Under a survey drone a 6 kg scanner is changed by hand, and this fixed half of the coupling receives a wedge that stays on the scanner: 60 mm long, 37.7 mm wide where its 60° flanks would meet its back, 6.9 mm high within the slide, pushed in from the nose. The coupling hangs below a 6 mm plate with four 4.5 mm holes at (±22, ±23.5) mm from its middle, x forward; the wedge's back has a 5 mm groove, 3.5 mm deep, ending at x = 24 mm, for a stop, and at x = 0 a 4 mm latch pin comes from the left and an M4 clamp screw from the right, at half the wedge's height. A hard landing, with the scanner's bounce, loads it with about 900 N downward, it works in rain and dust, and 240 are needed a year.

The slide must wear well and hold threads, so the rail is milled from 6061-T6 and anodised. Outline, groove and the four mounting threads are cut from below in one set-up, which keeps them true to each other.

The dovetail groove is 38 mm wide at its roof and 7 mm deep, which gives the wedge 0.1 mm a side. It runs through the full 60 mm, as long as the wedge.

A block of 56 x 12 mm leaves 9 mm beside the groove's roof, enough for M4 threads with 2.5 mm of metal on each side. The four screws share the landing: 900 / 4 = 225 N each.

The roof is 5 mm thick and has a 3.97 mm hole at x = 22 mm. A 4 mm dowel pressed in there meets the end of the wedge's groove at x = 24 mm. A 4.2 mm hole guides the latch, and the M4 thread opposite takes the clamp screw.

The part in CadQuery (millimetres):

```python
"""Payload rail."""

import math
import cadquery as cq

DOWEL_HOLE = 3.97
RAIL_L, RAIL_W, RAIL_H, RAIL_R, RAIL_SCREWS = 60, 56, 12, 4, (22, 23.5)
STOP_PIN_X = 22
LATCH_HOLE = 4.2
DOVETAIL_W = 38
DOVETAIL_H = 7
DOVETAIL_ANGLE = 60


def corners(x, y):
    return [(x, y), (-x, y), (-x, -y), (x, -y)]


def dovetail(play):
    """Section of the slide, from the rail's underside up."""
    wide = DOVETAIL_W / 2 - play
    return [(wide - DOVETAIL_H / math.tan(math.radians(DOVETAIL_ANGLE)), 0), (wide, DOVETAIL_H)]


def across(d, side=1):
    """On the line of latch and thumb screw, in the rail's frame; a bore from the middle out to that side."""
    return cq.Workplane("XZ", origin=(0, 0, DOVETAIL_H / 2)).circle(d / 2).extrude(-side * RAIL_W)


# Half of the quick release: a dovetail groove with a stop pin in its roof, the latch on the left, the thumb screw on the right
(mouth, _), (wide, deep) = dovetail(0)
groove = (
    cq.Workplane("YZ")
    .polyline([(mouth, 0), (wide, deep), (-wide, deep), (-mouth, 0)])
    .close()
    .extrude(RAIL_L, both=True)
)
rail = (
    cq.Workplane("XY")
    .box(RAIL_L, RAIL_W, RAIL_H, centered=(True, True, False))
    .edges("|Z")
    .fillet(RAIL_R)
    .faces(">Z")
    .workplane(origin=(0, 0, RAIL_H))
    .pushPoints(corners(*RAIL_SCREWS))
    .hole(4)
    .pushPoints([(STOP_PIN_X, 0)])
    .hole(DOWEL_HOLE)
    .cut(groove)
)
for side, d in ((1, LATCH_HOLE), (-1, 4)):
    rail = rail.cut(across(d, side))

result = rail
```
